Please design the upper half of a robotic mower's sealed chassis; 8,000 a year. It must keep out hose water (IPX5) and wet clippings.

Places are x/y in mm from the drive axle's centre, the mower's left positive, nose negative; heights are above the lower half's flat rim.
- Rim: inner line with corners at ±96/-492, ±196/-378 and ±196/146, rounded 30, 40 and 30 mm, then a 6 mm seal groove. 4.2 mm screws at ±45/-504, ±141/-459, ±208/-350, -255, -160, -62 and 62, ±150/158, ±50/158.
- Four sprung posts, 30 mm across and 24 deep, from seats at ±140/-384 (height 16) and ±171/59 (height 24). Screws 25 mm fore and aft. Coils sense them from below through plastic.
- Cutter lift inside: reaches height 120.2 at ±62/-165.
- Sensor head: faces forward at 0/-419, height 96; 22 mm spigot with O-ring, screws at ±71.
- Satellite antenna: 35 mm square at 0/-331, top at height 126.5, plastic only above.
- Control panel: 94 × 106 mm at 0/58, height 126. Its silicone mat seals the holes below it: 6 mm for keys at -18, 0 and 18/17; 4 mm for lights at -30, -15, 0, 15 and 30/38 and a buzzer at 0/54; 3.5 mm screws at ±36/17 and 68. The stop button has springs at ±24/89 and trunnions at ±30/52.
- Boards hung inside, against bosses that end at height 115: radio board, 2.9 mm screws at ±54/-365 and -297; panel board, the same screws at ±26/31 and 98.
- Hung at height 119.4 with 2.2 mm screws: three aerials, at ±50/-394, 61/-270 and -200, -61/-255 and -215; a bump sensor, at ±7/-172, which reads a magnet on the mower's outer shell.
- Membrane vent: 12 mm hole at -80/100.

Several raised housings, blind pockets and many bosses in one watertight piece call for injection moulding. PP-GF30 is stiff enough at a 3.6 mm wall and takes up little water.

The tower's roof lies 126 mm above the rim. Less its wall, that leaves 122.4 mm inside, 2.2 mm over the cutter lift. A small square boss rises further for the antenna. The deck falls 0.8° toward the nose, so water runs off.

Each post gets a closed pocket with a 2.4 mm floor. The coil senses through it, and no hole has to be sealed. Bosses beside the pocket take the post's screws from above and the coil board's from below.

A 3.6 mm flange covers the seal groove and carries 18 screw holes, at most 128 mm apart. Inside, cross ribs stiffen the long sides, with notches that hold the leads. The sensor head's bore and screw holes face forward, so one slide in the mould forms them.

The part in build123d (millimetres):

```python
"""Cover. Heights count from the ground, so the lower half's rim lies at RIM_Z; x and y are the brief's, with +x to the mower's left."""

import math
from build123d import *

SOCKETS = [(140, -384, 269), (171, 59, 277)]  # where the outer shell rests on the posts, POST_SOCKET_Z above their seats
WALL, RIB_WALL, DRAFT = 3.6, 2.4, 1
PLAN = [(96, -492, 30), (196, -378, 40), (196, 146, 30)]
RIM_Z = 164
SEAL_COVE = 0.8
LIP = 8.6
RIM_SCREWS = [(45, -504), (141, -459), (208, -350), (208, -255), (208, -160), (208, -62), (208, 62), (150, 158), (50, 158)]
CROSS_RIBS = (-340, -274, -208, -142, -76)
DECK = Plane((0, -384, 177)).rotated((0.8, 0, 0))  # sheds water toward the nose
TOWER, HUMP, CONSOLE = (172, 304, 10, 0, -260), (220, 262, 24, 0, -3), (102, 114, 10, 0, 58)
TOWER_Z, HUMP_Z = 290, 214
ANTENNA_BOSS, ANTENNA_Z = (44, 44, 5, 0, -331), 304
VENT_AT, VENT_HOLE = (-80, 100), 12
LEAD_WAY_X, LEAD_WAY = 122, (3.2, 7)  # notches in the cover's ribs hold the front posts' leads
COVE, LIGHT_COVE, RIB_COVE = 1.8, 1.2, 1  # inside corners: of the chassis' walls, of light walls, and at the roots of ribs and bosses
RING_LEAD_IN = (1.4, 20)  # length and angle of the cone through which an O-ring enters its bore, ISO 3601-2
PILOT = {2.2: 1.8, 2.9: 2.3, 3.5: 2.8, 4.2: 3.4}  # holes for tapping screws
CLEAR = {2.2: 2.6, 2.9: 3.3, 3.5: 4, 4.2: 4.6, 3: 3.4, 4: 4.4}
SENSOR_SCREWS = 7
SENSOR_T = (1.6, 4.4)
POST_SOCKET_Z = 89
POCKET_D, POCKET_DEPTH, POCKET_FLOOR, POST_SCREW_Y = 30, 24, 2.4, 25
BUMP_AT, BUMP_Z = (0, -172), (TOWER_Z - WALL - SENSOR_T[1] - 0.2, TOWER_Z + 3)  # the bump sensor inside the tower, and its magnet on the shell
POST_BOARD_Z = -29.6
POST_RING_BORE = (32.2, 2.1)
HEAD = Plane((0, -419, 260), x_dir=(1, 0, 0), z_dir=(0, -1, 0))
HEAD_EAR_X = 71
HEAD_RING_BORE = (25.2, 2.6)
HEAD_SPIGOT = 22
BAR_LIGHTS = [(x, 38) for x in (-30, -15, 0, 15, 30)]
KEYS = [(x, 17) for x in (-18, 0, 18)]
STOP = (74, 28, 7, 0, 89)
STOP_HINGE = (52, 7)
TRUNNION_X = 30
TRUNNION_D = 4
PANEL_SCREWS, STOP_SPRING_X = [(36, 17), (36, 68)], 24
BUZZER_AT = (0, 54)
BOARD_T = 1.6
RADIO_BOARD, RADIO_AT = (120, 80, [(x, y) for x in (-54, 54) for y in (-34, 34)]), (0, -331, 279)
PANEL_BOARD, PANEL_BOARD_AT = (80, 96, [(x, y) for x in (-26, 26) for y in (-26, 41)]), (0, 57, 277.4)
AERIALS = {"Mobile aerial": (110, (0, -394), 0, (-31.25, 1)), "Long-range aerial": (80, (61, -235), 90, (-38, 28)), "Wi-Fi aerial": (50, (-61, -235), 90, (34, 27.5))}
AERIAL_EAR = 5


def both(half):
    """A whole outline from its left half."""
    return [*half, *((-x, *rest) for x, *rest in reversed(half) if x)]


def sides(places):
    return [(s * x, *rest) for x, *rest in places for s in (1, -1)]


def oblong(w, h, r, x=0, y=0):
    return [(x + a * w / 2, y + b * h / 2, r) for a, b in ((1, -1), (1, 1), (-1, 1), (-1, -1))]


def outline(corners, grow=0):
    """A face from corners (u, v, radius) that run counter-clockwise, grown all round."""
    points, stops = [Vector(c[0], c[1]) for c in corners], []
    for a, p, b, (_, _, r) in zip(points[-1:] + points, points, points[1:] + points[:1], corners):
        come, go = (p - a).normalized(), (b - p).normalized()
        turn = math.atan2(come.cross(go).Z, come.dot(go))
        out = Vector(come.Y + go.Y, -come.X - go.X).normalized()
        p += out * (grow / math.cos(turn / 2))
        r = r and max(r + math.copysign(1, turn) * grow, 0.3)
        reach, rise = r * abs(math.tan(turn / 2)), r * (1 / math.cos(turn / 2) - 1)
        stops.append((p - come * reach, p - out * math.copysign(rise, turn), p + go * reach) if r else (p,))
    edges = []
    for stop, following in zip(stops, stops[1:] + stops[:1]):
        if len(stop) > 1:
            edges.append(Edge.make_three_point_arc(*stop))
        edges.append(Edge.make_line(stop[-1], following[0]))
    return Face(Wire(edges))


def stack(corners, levels, on=Plane.XY, ruled=True):
    """An outline lofted through levels (height, growth)."""
    return Solid.make_loft([on.offset(z).location * outline(corners, grow).outer_wire() for z, grow in levels], ruled)


def block(corners, z0, z1, draft=0, grow=0, on=Plane.XY):
    """An outline drawn from z0 to z1; it narrows on its way by the draft."""
    return stack(corners, [(z0, grow), (z1, grow - abs(z1 - z0) * math.tan(math.radians(draft)))], on)


def peg(x, y, z0, z1, d, draft=0, on=Plane.XY):
    """A round boss or hole of diameter d at z0, which narrows toward z1 by the draft."""
    height = abs(z1 - z0)
    foot = Plane(on.from_local_coords((x, y, z0)), x_dir=on.x_dir, z_dir=on.z_dir * math.copysign(1, z1 - z0))
    return Solid.make_cone(d / 2, d / 2 - height * math.tan(math.radians(draft)), height, foot) if draft else Solid.make_cylinder(d / 2, height, foot)


def boss(x, y, z0, z1, d, hole, on=Plane.XY):
    """A screw boss whose open end lies at z0, cored through to its root at z1."""
    return peg(x, y, z0, z1, d, -0.5, on) - peg(x, y, z0, z1, hole, 0.2, on)


def ring_bore(x, y, z, d, room, on=Plane.XY):
    """The bore for a radial O-ring, sunk from z, with its lead-in."""
    length, angle = RING_LEAD_IN
    return peg(x, y, z, z - length - room, d, on=on) + peg(x, y, z - length, z, d, -angle, on)


def ring_of(count, radius, start=0):
    return [(radius * math.cos(a := math.radians(start + 360 * k / count)), radius * math.sin(a)) for k in range(count)]


def rib(a, b, z0, z1, wall=RIB_WALL):
    """A rib between two points of the plan, rooted at z0."""
    run = Vector(b) - Vector(a)
    return block(oblong(run.length, wall, 0), z0, z1, 0.6, on=Plane((Vector(a) + Vector(b)) / 2, x_dir=run, z_dir=(0, 0, 1)))


def rounded(solid, radius, end=-1):
    """A solid with the rim of its top (or, with end 0, its bottom) rounded."""
    return solid.fillet(radius, solid.faces().sort_by(Axis.Z)[end].edges())


def inside_corners(shape, where=lambda x, y, z: True):
    """The sharp inside corners of a solid, chosen by the place of their middles."""
    faces_on = {}
    for face in shape.faces():
        for edge in face.edges():
            faces_on.setdefault(edge, []).append(face)
    corners = [(edge, edge @ 0.5, pair) for edge, pair in faces_on.items() if len(pair) == 2 and edge.length > 0.01]
    return [edge for edge, p, (a, b) in corners if where(*p) and a.normal_at(p).cross(b.normal_at(p)).dot(edge % 0.5) < -0.4]


def at_level(*levels):
    return lambda x, y, z: any(abs(z - level) < 0.01 for level in levels)


def dome(size, z0, z1, radius, inset=0, draft=2):
    """A raised housing with the size of its top; with an inset, the room within it."""
    return rounded(block(oblong(*size), z1 - inset, z0 - inset, -draft, -inset), max(radius - inset, 0.8))


def board_holes(board, at):
    return [(at[0] + x, at[1] + y) for x, y in board[2]]


POSTS = [(x, y, z - POST_SOCKET_Z) for x, y, z in sides(SOCKETS)]
BUMP_PLACES = [(BUMP_AT[0] + s * SENSOR_SCREWS, BUMP_AT[1]) for s in (1, -1)]
AERIAL_PLACES = [(x + dx, y + dy) for length, (x, y), turn, _ in AERIALS.values() for dx, dy in ring_of(2, length / 2 - AERIAL_EAR, turn)]


def lid(inset):
    """The cover's outer form; with an inset, the room within it."""
    deck = rounded(block(both(PLAN), RIM_Z, 200, 3, -inset).split(DECK.offset(-inset), Keep.BOTTOM), 5 - inset)
    housings = [dome(TOWER, 172, TOWER_Z, 8, inset), dome(HUMP, 176, HUMP_Z, 8, inset), dome(CONSOLE, 200, TOWER_Z, 3, inset)]
    form = (deck + housings + dome(ANTENNA_BOSS, TOWER_Z - 4, ANTENNA_Z, 3, inset * 0.8, 8)).solid()
    return form.fillet(COVE + inset, inside_corners(form))


def plain_cover():
    """The cover as its two mould halves form it."""
    roof = TOWER_Z - WALL
    post_bosses = [(x, y + s * POST_SCREW_Y, z) for x, y, z in POSTS for s in (1, -1)]
    hangers = [(x, y, RADIO_AT[2]) for x, y in board_holes(RADIO_BOARD, RADIO_AT)] + [(x, y, PANEL_BOARD_AT[2] + BOARD_T) for x, y in board_holes(PANEL_BOARD, PANEL_BOARD_AT)]
    foot = POST_BOARD_Z + BOARD_T
    with BuildPart() as cover:
        add(lid(0))
        add([block(both(PLAN), RIM_Z, RIM_Z + WALL, 2, LIP)] + [peg(x, y, RIM_Z, RIM_Z + WALL, 11, 2) for x, y in sides(RIM_SCREWS)])
        fillet(inside_corners(cover.part, at_level(RIM_Z + WALL)), COVE)
        add(lid(WALL) - [rib((s * 94, y), (s * PLAN[2][0], y), 190, RIM_Z + 3) for y in CROSS_RIBS[:4] for s in (1, -1)], mode=Mode.SUBTRACT)
        fillet(inside_corners(cover.part), RIB_COVE)
        add([block(oblong(LEAD_WAY[0], 4, 0, s * LEAD_WAY_X, y), RIM_Z + LEAD_WAY[1], RIM_Z, -DRAFT) for y in CROSS_RIBS[:4] for s in (1, -1)], mode=Mode.SUBTRACT)
        for x, y, z in POSTS:
            level = DECK.origin.Z - WALL / 2 - (y - DECK.origin.Y) * DECK.z_dir.Y
            for px, py, d, end in [(x, y, POCKET_D + 7, -POCKET_DEPTH - POCKET_FLOOR), (x, y + POST_SCREW_Y, 7.4, foot), (x, y - POST_SCREW_Y, 7.4, foot)]:
                add([peg(px, py, level, z, d, DRAFT), peg(px, py, level, z + end, d, 0.6)])
        fillet(inside_corners(cover.part, lambda x, y, z: any(math.dist((x, y), post[:2]) < POST_SCREW_Y + 5 for post in POSTS)), LIGHT_COVE)
        add([rounded(peg(x, y, z, z - POCKET_DEPTH, POCKET_D + 0.2, 0.6), SEAL_COVE, 0) for x, y, z in POSTS] + [ring_bore(x, y, z, *POST_RING_BORE) for x, y, z in POSTS], mode=Mode.SUBTRACT)
        add([peg(x, y, z + a, z + b, PILOT[3.5], 0.6) for x, y, z in post_bosses for a, b in ((0, -13), (foot, foot + 12))], mode=Mode.SUBTRACT)
        add([peg(x, y, z, roof + 1, 6, -DRAFT) for x, y, z in hangers])
        add([peg(x, y, z, z + 9, PILOT[2.9], 0.6) for x, y, z in hangers], mode=Mode.SUBTRACT)
        add([peg(x, y, BUMP_Z[0] + SENSOR_T[0], roof + 1, 5, -DRAFT) for x, y in BUMP_PLACES + AERIAL_PLACES])
        add([peg(x, y, BUMP_Z[0], TOWER_Z - 1.1, PILOT[2.2], 0.3) for x, y in BUMP_PLACES + AERIAL_PLACES], mode=Mode.SUBTRACT)
        add([boss(s * STOP_SPRING_X, STOP[4], TOWER_Z + 4, TOWER_Z, 8.8, 5) for s in (1, -1)])
        add([block(oblong(3, 8, 0.8, s * TRUNNION_X, STOP_HINGE[0]), TOWER_Z, TOWER_Z + STOP_HINGE[1] - TRUNNION_D / 2 - 0.1, DRAFT) for s in (1, -1)])
        add([peg(x, y, RIM_Z + WALL, RIM_Z, CLEAR[4.2], 0.5) for x, y in sides(RIM_SCREWS)] + [peg(*VENT_AT, HUMP_Z, HUMP_Z - WALL, VENT_HOLE + 0.1, 0.5)], mode=Mode.SUBTRACT)
        add([peg(x, y, TOWER_Z, roof, d, 0.5) for places, d in ((KEYS, 6), ([*BAR_LIGHTS, BUZZER_AT], 4), (sides(PANEL_SCREWS), CLEAR[3.5])) for x, y in places], mode=Mode.SUBTRACT)
    return cover.part


with BuildPart() as cover:
    add(plain_cover())
    add([peg(0, 0, 0, -7.5, HEAD_SPIGOT + 8, -DRAFT, HEAD)] + [peg(x, 0, 0, -7.5, 7.2, -DRAFT, HEAD) for x in (HEAD_EAR_X, -HEAD_EAR_X)])
    add([peg(0, 0, 0, -11, HEAD_SPIGOT + 0.2, 0.5, HEAD), ring_bore(0, 0, 0, *HEAD_RING_BORE, HEAD)], mode=Mode.SUBTRACT)
    add([peg(x, 0, 0, -7.8, PILOT[3.5], 0.6, HEAD) for x in (HEAD_EAR_X, -HEAD_EAR_X)], mode=Mode.SUBTRACT)

result = cover.part
```
